The battery lid of a bait boat hooks in at its front, swings down and is held by one thumb screw. This seal sits in the lid and keeps rain and waves out.

Datum: centre of the sealing bead; x across, y aft.
- The bead on the deck is a rectangle, 79.9 × 65.0 mm on its centre line and 1.2 wide. With the lid shut it stands 2 mm from the lid's flat inner face.
- Inside the lid, the side walls are 83.5 apart and the aft wall is at y = 34.3. Ribs fill the middle out to x = ±38.4, forward to y = −29.5 and aft to y = 28.4.
- As the lid swings, the bead meets the seal at a slant and shifts along y.
- One thumb screw must close it by hand, some hundreds of times.
- Needed: 6,000 a year.

A hand-closed lid needs a soft seal, so this is closed-cell foam, bonded into the lid. At 3 mm thick it is squeezed by a third when the lid is shut, and the narrow bead keeps the closing force low.

The walls and ribs of the lid bound the frame on most sides. Outside it is 83.3 × 68.3 mm, which drops between the lid's walls with 0.1 mm to spare each side. Inside it is 77.0 × 59.4, just clear of the ribs at the sides, so the ribs also place it across for bonding. Lengthwise they leave it 1.5 mm of play. Push the frame aft until its front strip meets the ribs, and bond it there: fully forward, its back strip would end about 0.25 mm short of the bead's aft edge.

The strips are therefore 3.15 mm wide along the sides and 4.45 across the front and back. The extra width is where it is needed: the bead travels fore and aft as the lid swings down, and must still land on flat foam. The frame is cut in one piece on a steel-rule die, so no corner has a joint. Such a die holds foam only to about ±0.5 mm, so some frames will be up to 0.3 mm too wide for the walls or too tight on the ribs; the foam gives that much as it is pressed in. Corners are rounded 1.5 mm outside.

The model, in FreeCAD:

```python
"""Hatch gasket."""

import FreeCAD as App
import Part
from FreeCAD import Vector

HATCH_W = 88
HATCH_L = 78
HATCH_T = 2
HATCH_GAP = 0.4
COAMING_W = 2.8
HATCH_GASKET_T = 3
TOE_RIB_YS = (-27, -19.5)
COAMING_X, COAMING_Y = (size / 2 - HATCH_T - 0.25 - HATCH_GAP for size in (HATCH_W, HATCH_L))
OPENING_X = COAMING_X - COAMING_W
HATCH_GASKET_Y = 2.5
HATCH_GASKET = (2 * COAMING_X + 0.6, 2 * (COAMING_Y - HATCH_GASKET_Y) + 0.6, 1.5), (2 * OPENING_X - 0.1, 2 * (HATCH_GASKET_Y - TOE_RIB_YS[0]) + 0.4, 0.5)


def rounded_box(width, length, radius):
    box = Part.makeBox(width, length, HATCH_GASKET_T, Vector(-width / 2, -length / 2, 0))
    corners = [e for e in box.Edges if e.BoundBox.ZLength > HATCH_GASKET_T / 2]
    return box.makeFillet(radius, corners)


gasket = rounded_box(*HATCH_GASKET[0]).cut(rounded_box(*HATCH_GASKET[1]))

result = gasket
Part.show(result)
```
